A robot's lower arm has a round opening at each end, through which the joint's screws are tightened. Each opening needs a removable lid.
- Opening: 108 mm in diameter, in a flat machined rim 130 mm across.
- Screws: four M4 threads in the rim, on a 119 mm circle, at 45° to the arm's length.
- A 1 mm rubber gasket lies between, squeezed to 0.8 mm.
- Coolant splash and the odd knock; no working load.
- Two on each arm, 600 a year.

Nothing loads this lid except its gasket, so a flat disc will do. I laser-cut it from 5052 aluminium sheet, which won't rust at a scratch in the paint, and which needs no tool at 600 a year.

The disc is 130 mm across, flush with the rim, so no edge catches a sleeve or a cable. Its four 4.5 mm holes leave 3.2 mm to the edge. The screws stand 84 mm apart, and between them the sheet alone must press the rubber. A 2 mm sheet would be too thin for that. Squeezed by a fifth, the rubber pushes back with about 0.8 MPa, which is 9 N on each millimetre of the 11 mm wide rim. That would bow such a sheet some 2.5 mm midway between screws, where the squeeze is only 0.2 mm, so the gasket would lie loose there and coolant could seep in. So the sheet is 5 mm thick. It bows about 0.16 mm under the same push, less than the squeeze, and the rubber stays pressed all round. The screws are M4 x 12, which reach 6.2 mm into the rim. The lid is the same on both faces and fits in any of four positions.

The part in FreeCAD (millimetres):

```python
"""Hub cover."""

import math

import FreeCAD as App
import Part
from FreeCAD import Vector

CLEAR = {3: 3.4, 4: 4.5, 5: 5.5, 6: 6.6, 8: 9, 10: 11, 12: 13.5}
LID_D, LID_T, LID_PCD = 130, 5, 119  # thick enough to press the gasket between screws


def polar(radius, angle):
    return radius * math.cos(math.radians(angle)), radius * math.sin(math.radians(angle))


def ring(pcd, count, start=0):
    return [polar(pcd / 2, start + 360 * k / count) for k in range(count)]


def drilled(shape, points, diameter, depth):
    holes = [Part.makeCylinder(diameter / 2, depth + 2, Vector(x, y, -1)) for x, y in points]
    return shape.cut(holes)


LID_HOLES = ring(LID_PCD, 4, 45)

part = Part.makeCylinder(LID_D / 2, LID_T)
part = drilled(part, LID_HOLES, CLEAR[4], LID_T)

result = part
Part.show(result)
```
